This part ties the upright spine of a back-worn exoskeleton to the lumbar plate at its foot. Heights are from the spine's lower end, depths from its centreline. The spine is a 44 × 20 mm tube; the 3 mm plate lies against its front face, with two M5 bolts through both at +12 and +40 mm, and two M4 screws at −33 mm, 21 mm to either side. Above +16 mm the plate is only 52 mm wide; below, it widens quickly. Two 4 mm cable looms hang from the spine's open end and need a free way out, and from −5 mm downward a battery well stands 11.6 mm behind the centreline. Both arms at peak bend the spine forward with 76 Nm. It is worn against sweat and splashes; 100 are needed a year.

The plate's neck can't take the bending alone: 52 × 3 mm has a section modulus of 78 mm³, so 76 Nm would give over 900 MPa. The socket has to carry the moment past it.

I mill it from 6061 bar in two set-ups and paint it. A channel 44.2 mm wide holds the spine from behind, with a 7 mm floor for the M5 threads. Its cheeks stop 0.2 mm short of the plate, so the bolts clamp the spine and not the cheeks.

Below the spine the cheeks run on as two legs, 39 mm long, that do seat on the plate and take the M4 screws. At their thinnest they are 3.9 × 19 mm; if they took all 76 Nm, that is 162 MPa, against a yield of 240. They begin to widen to 10 mm only about 6 mm below the spine's end, which leaves the looms their way. Their backs stay 2.6 mm clear of the battery well.

The part in FreeCAD (millimetres):

```python
"""Spine socket. x runs to the wearer's right, y up and z rearward from the spine's centreline; the spine's lower end is at y = 184."""

import FreeCAD as App
import Part
from FreeCAD import Vector

SPINE_W = 44
SPINE_D = 20
SPINE_FOOT = 184
SPINE_BOLTS = [(0, 196), (0, 224)]
SOCKET_W, SOCKET_TOP, SOCKET_BACK = 52, 246, 17
CHEEK_RELIEF = 0.2  # the cheeks stand clear of the plate, so that the bolts clamp the spine
LEG_W, LEG_END, LEG_BACK, LEG_FLARE, LEG_FLARE_R = 10, 145, 9, (176, 164), 9  # the socket's cheeks run on as two legs, which bridge the lumbar plate's neck
SOCKET_SCREWS, SOCKET_THREAD, SOCKET_CORE = [(s * (SOCKET_W - LEG_W) / 2, LEG_END + 6) for s in (1, -1)], 9, 12  # M4
PLATE_BACK = -SPINE_D / 2


def block(x0, x1, y0, y1, z0, z1):
    return Part.makeBox(x1 - x0, y1 - y0, z1 - z0, Vector(x0, y0, z0))


def pad(corners, z0, z1):
    """Extrudes an outline through corners (x, y) or (x, y, radius) between two heights."""
    points = [Vector(c[0], c[1], z0) for c in corners]
    solid = Part.Face(Part.makePolygon(points + points[:1])).extrude(Vector(0, 0, z1 - z0))
    for x, y, radius in (c for c in corners if len(c) > 2):
        middle = Vector(x, y, (z0 + z1) / 2)
        solid = solid.makeFillet(radius, [e for e in solid.Edges if e.CenterOfMass.distanceToPoint(middle) < 1e-4])
    return solid


def holes(centres, d, z0, z1):
    return [Part.makeCylinder(d / 2, z1 - z0, Vector(x, y, z0)) for x, y in centres]


outer, inner = SOCKET_W / 2, SPINE_W / 2 + 0.1
leg = [(outer, SPINE_FOOT), (inner, SPINE_FOOT), (inner, LEG_FLARE[0], LEG_FLARE_R), (outer - LEG_W, LEG_FLARE[1], LEG_FLARE_R), (outer - LEG_W, LEG_END, 2), (outer, LEG_END, 2)]

socket = block(-outer, outer, SPINE_FOOT, SOCKET_TOP, PLATE_BACK + CHEEK_RELIEF, SOCKET_BACK)
back_edges = [e for e in socket.Edges
              if abs(e.CenterOfMass.z - SOCKET_BACK) < 1e-4 and abs(abs(e.CenterOfMass.x) - outer) < 1e-4]
socket = socket.makeFillet(3, back_edges)
socket = socket.cut(block(-inner, inner, SPINE_FOOT, SOCKET_TOP, PLATE_BACK, SPINE_D / 2))

right_leg = pad(leg, PLATE_BACK, LEG_BACK)
left_leg = right_leg.mirror(Vector(0, 0, 0), Vector(1, 0, 0))
socket = socket.fuse([right_leg, left_leg]).removeSplitter()

socket = socket.cut(holes(SPINE_BOLTS, 5, 0, SOCKET_BACK))
socket = socket.cut(holes(SOCKET_SCREWS, 4, PLATE_BACK, PLATE_BACK + SOCKET_THREAD))
socket = socket.cut(holes(SOCKET_SCREWS, 3.3, PLATE_BACK, PLATE_BACK + SOCKET_CORE))

result = socket
Part.show(result)
```
